Design the driven pulley on the hollow input shaft of a robot's forearm reducer; 800 a year.

Distances are measured rearwards from the reducer's mounting face. The shaft is 45 mm outside and 36 mm inside and ends at 44 mm. Its end has six M3 threads, 8 mm deep, on a 40.5 mm circle. A tube for cables, 32.8 mm outside, which turns slowly with the forearm, passes through the shaft and your pulley without touching either.

An HTD belt, 5 mm pitch, 10 mm wide and 325 mm long, runs between 42.25 and 52.25 mm. It comes from a 24-tooth pulley 81.5 mm away, which has guides on both sides. The belt is slipped on from the rear. The peak torque here is 6.3 N m, at about 2,300 rpm. It is dry and enclosed.

The belt's length at 81.5 mm centres calls for 40 teeth, 62.52 mm across. The pulley is turned from aluminium to keep the fast shaft light, its grooves and screw holes are milled, and it is anodised against wear.

A keyway would cut deeply into a shaft wall of only 4.5 mm. Instead, a 12 mm deep socket centres the pulley on the shaft, and six M3 screws hold it against the end. At 6.3 N m each carries only 6.3/0.02025/6 = 52 N. The web under their heads is 9 mm thick.

The web's bore is 35 mm, which leaves 1.1 mm all round the cable tube and about 1 mm of metal inside the screw holes. A 68 mm collar round the socket stops the belt at the front. The rear stays open, so the endless belt slips on; the small pulley guides it on both sides.

CAD program (FreeCAD, mm):

```python
"""J4 pulley, on the forearm reducer's input shaft. z = 0 is the reducer's mounting face; rearwards is -z."""

import math
import FreeCAD as App
import Part
from FreeCAD import Vector

LEAD = 0.5  # lead-in chamfer
CLEARANCE = {3: 3.4, 4: 4.5, 5: 5.5, 6: 6.6, 8: 9, 10: 11, 12: 13.5}
WRIST_MOTOR_SHAFT = 30
Z = Vector(0, 0, 1)


def ring(pcd, count, phase=0.5):
    """A bolt circle; phase is the first hole's angle in pitches."""
    angles = [math.radians(360 * (k + phase) / count) for k in range(count)]
    return [(pcd / 2 * math.cos(a), pcd / 2 * math.sin(a)) for a in angles]


def turned(profile):
    """Revolves points (r, z) about the z axis."""
    points = [Vector(r, 0, z) for r, z in profile]
    face = Part.Face(Part.makePolygon(points + points[:1]))
    return face.revolve(Vector(0, 0, 0), Z, 360)


def broken(profile, by=LEAD):
    """A turned profile with a chamfer on every outer corner."""
    points = []
    for a, b, c in zip(profile[-1:] + profile, profile, profile[1:] + profile[:1]):
        if (b[0] - a[0]) * (c[1] - b[1]) > (b[1] - a[1]) * (c[0] - b[0]) and b[0]:
            points += [tuple(p + (q - p) * by / math.dist(b, to) for p, q in zip(b, to)) for to in (a, c)]
        else:
            points.append(b)
    return points


J4_SEAT_X = 214
BELT_PITCH = 5
BELT_LINE = 0.57
J4_TEETH = 40
J4_MOTOR_X = 142
PULLEY_END = WRIST_MOTOR_SHAFT + 0.5
PULLEY_FACE = 11.5
GROOVE_D = 3
PULLEY_START = PULLEY_END - PULLEY_FACE
J4_SHAFT_D, J4_SHAFT_BORE, J4_SHAFT_PCD = 45, 36, 40.5
J4_PULLEY_START = J4_MOTOR_X + PULLEY_START - J4_SEAT_X
J4_HOLE_DEPTH = 9
J4_SHAFT_END = J4_PULLEY_START + J4_HOLE_DEPTH


def pulley_d(teeth):
    return round(teeth * BELT_PITCH / math.pi - 2 * BELT_LINE, 2)


J4_PULLEY = broken([
    (pulley_d(J4_TEETH) / 2, J4_PULLEY_START),
    (pulley_d(J4_TEETH) / 2, J4_PULLEY_START + PULLEY_FACE),
    (34, J4_PULLEY_START + PULLEY_FACE),
    (34, J4_SHAFT_END + 12),
    (J4_SHAFT_D / 2, J4_SHAFT_END + 12),
    (J4_SHAFT_D / 2, J4_SHAFT_END),
    ((J4_SHAFT_BORE - 1) / 2, J4_SHAFT_END),
    ((J4_SHAFT_BORE - 1) / 2, J4_PULLEY_START),
])


def belt_groove(teeth, start):
    """The groove on +x: a round bottom with flanks that open outwards, past the rim."""
    rim = pulley_d(teeth) / 2
    r = GROOVE_D / 2
    lean = math.atan2(0.5, 2.7)
    u, v = r * math.sin(lean), r * math.cos(lean)
    a = Vector(rim - 0.7 - u, v, start)
    bottom = Vector(rim - 0.7 - r, 0, start)
    b = Vector(rim - 0.7 - u, -v, start)
    c = Vector(rim + 2 - u, -0.5 - v, start)
    d = Vector(rim + 2 - u, 0.5 + v, start)
    outline = Part.Wire([
        Part.Arc(a, bottom, b).toShape(),
        Part.LineSegment(b, c).toShape(),
        Part.LineSegment(c, d).toShape(),
        Part.LineSegment(d, a).toShape(),
    ])
    return Part.Face(outline).extrude(Vector(0, 0, PULLEY_FACE))


def pulley(profile, teeth, start):
    groove = belt_groove(teeth, start)
    grooves = [groove.rotated(Vector(0, 0, 0), Z, 360 * k / teeth) for k in range(teeth)]
    return turned(profile).cut(grooves).removeSplitter()


wheel = pulley(J4_PULLEY, J4_TEETH, J4_PULLEY_START)

# shaft screws
holes = [Part.makeCylinder(CLEARANCE[3] / 2, J4_HOLE_DEPTH, Vector(x, y, J4_PULLEY_START)) for x, y in ring(J4_SHAFT_PCD, 6)]
wheel = wheel.cut(holes).removeSplitter()

result = wheel
Part.show(result)
```
